- Holds an upright 16 mm steel barrel off a wall lamp's plate. Two are used per lamp, 60 mm apart, one near each end of the barrel.
- Datum: the plate's outer face. The barrel's axis is 13 mm in front of it.
- Barrel: an 8 mm cross hole faces the plate. A pivot turns in an 8.5 mm bore inside, so nothing may come within 4.25 mm of the axis.
- Plate: 3.2 mm thick in all; its inner layer has a 10.1 mm locating hole. Behind it go a 0.9 mm lock washer and a 5 mm M10 x 1 nut.
- Mains leads in a 3.6 mm sleeve pass through one of the two, with a bush made for a 5 mm bore.
- Load: 365 N along the axis, either way, or 365 N sideways at the barrel's axis, when the lamp's arms are swung along the wall.
- 40,000 a year.

One piece must space the barrel, locate in the plate and let the leads through. I turn it from S355 bar, which brazes well, and make both posts alike with a 5 mm bore, chamfered 0.5 at both mouths.

A 14 mm collar, 5 mm long, sets the barrel's distance. Beyond it a 7.9 mm peg goes 3.5 mm into the barrel, with 0.1 of play for the braze, and stops 4.5 mm from the axis, clear of the pivot. The barrel's curve leaves about 3 mm of lap on average, or 74 mm², so 365 N puts only 5 MPa on the braze. Sideways is the harder case: 365 N at 8 mm from the peg's root is 2.9 N m, which bends the peg to 72 MPa and shears the braze at about 20 MPa. S355 yields at 355 MPa and a sound silver braze holds over 100, so both carry it. At the plate the lever is 13 mm; if the thread's 8.8 mm root took all of that 4.7 N m, it would see 80 MPa besides the nut's pull.

The tail is 10 mm across and 11 long. Its first 3 mm stay plain to locate in the plate, and the rest is threaded M10 x 1. That leaves nearly 2 mm showing past the nut.

The part in OpenSCAD (millimetres):

```openscad
// Standoff. z = 0 bears on the backplate. The tail's plain root locates in the backing plate; the peg is brazed into the barrel.

$fn = 96;

LAMP_THREAD = 10;
BARREL_D = 16;
BARREL_OFF = 13;
WIRE_BORE = 5;
MOUTH = 0.5;
COLLAR_D = 14;
PEG_D = 8;
PEG_L = 3.5;
TAIL_L = 11;
TAIL_EDGE = 0.7;
BRAZE_PLAY = 0.1;

collar = BARREL_OFF - BARREL_D / 2;

module post() {
    tail_r = LAMP_THREAD / 2;
    collar_r = COLLAR_D / 2;
    peg_r = (PEG_D - BRAZE_PLAY) / 2;
    bore_r = WIRE_BORE / 2;
    top = collar + PEG_L;

    rotate_extrude()
        polygon([
            // tail
            [bore_r + MOUTH, -TAIL_L],
            [tail_r - TAIL_EDGE, -TAIL_L],
            [tail_r, -TAIL_L + TAIL_EDGE],
            [tail_r, 0],
            // collar
            [collar_r, 0],
            [collar_r, collar],
            // peg
            [peg_r, collar],
            [peg_r, top],
            // wire bore, with a chamfered mouth at each end
            [bore_r + MOUTH, top],
            [bore_r, top - MOUTH],
            [bore_r, -TAIL_L + MOUTH]
        ]);
}

post();
```
